Under the crown of a litter box's rear hatch, a sliding latch and its spring have to be kept from dropping inside; the part that does this is needed 30,000 times a year. Seen from the dome's centre, the latch's two wings have their undersides 274 up, lie 17 to 24 either side of the middle and reach from 46.5 to 80.5 rearward, and the latch slides 6 further back. Its spring, 6.4 mm across, lies 277.4 up along the middle and must bear at 77.5 rearward with about 5 N; the hatch offers two bosses for 2.9 mm screws, 30 either side and 66 rearward, ending 273.8 up; and below, a moving plate swings at radius 256.

A thumb on the latch and a 5 N spring are light loads, so a flat plate of moulded ABS, 2.5 mm thick, is enough. Moulding also lets it carry the spring's seat, which a cut sheet would need as a second part.

The plate is 72 x 44 mm and covers 44 to 88 rearward, so the wings stay over it through their whole travel. Screwed to the bosses, its top is 273.8 up. That leaves the wings 0.2 mm of play, and they slide without jamming or sagging.

In the middle stands a trough 7 mm wide at its floor, which keeps the 6.4 mm spring in line. Its end wall, 2 mm thick at 77.5, takes the spring's push.

The underside is 271.3 up. Even at its front edge that is √(271.3² + 44²) = 275 from the centre, 19 mm clear of the moving plate, so ordinary screw heads fit below.

The model, in FreeCAD:

```python
"""Latch cover."""

import math
import FreeCAD as App
import Part
from FreeCAD import Vector

DRAFT = 0.6
CLEAR = {2.2: 2.5, 2.9: 3.3, 3.5: 3.9}
LATCH_TRAVEL = 6
LATCH_FOOT = 274
WING_L = 34
LATCH_SCREWS_AT, LATCH_SPRING_Z, LATCH_SPRING_END, COVER_T = [(-30, 66), (30, 66)], 277.4, 77.5, 2.5


def tan(a):
    return math.tan(math.radians(a))


def rectangle(x0, x1, y0, y1, z):
    return Part.makePolygon([Vector(x0, y0, z), Vector(x1, y0, z), Vector(x1, y1, z), Vector(x0, y1, z), Vector(x0, y0, z)])


def wedge(x0, x1, y0, y1, root, tip, draft=DRAFT):
    """A drafted block with these sizes at its tip."""
    g = abs(tip - root) * tan(draft)
    ends = [(root, rectangle(x0 - g, x1 + g, y0 - g, y1 + g, root)), (tip, rectangle(x0, x1, y0, y1, tip))]
    ends.sort(key=lambda end: end[0])
    return Part.makeLoft([wire for z, wire in ends], True, True)


def holes(places, mouth, floor, d):
    return [Part.makeCylinder(d / 2, mouth - floor, Vector(x, y, floor)) for x, y in places]


top = LATCH_FOOT - 0.2
width = WING_L + LATCH_TRAVEL + 4
cover = Part.makeBox(72, width, COVER_T, Vector(-36, LATCH_SCREWS_AT[0][1] - width / 2, top - COVER_T))
cover = cover.makeFillet(4, [e for e in cover.Edges if e.BoundBox.ZLength > COVER_T / 2])
cover = cover.fuse(wedge(-5.6, 5.6, LATCH_SPRING_END - 12.5, LATCH_SPRING_END + 2, top, LATCH_SPRING_Z + 4)).removeSplitter()
cover = cover.cut(wedge(-3.5, 3.5, LATCH_SPRING_END - 15, LATCH_SPRING_END - 0.03, LATCH_SPRING_Z + 5, top))  # the spring's trough
cover = cover.cut(holes(LATCH_SCREWS_AT, top, top - COVER_T, CLEAR[2.9])).removeSplitter()

result = cover
Part.show(result)
```
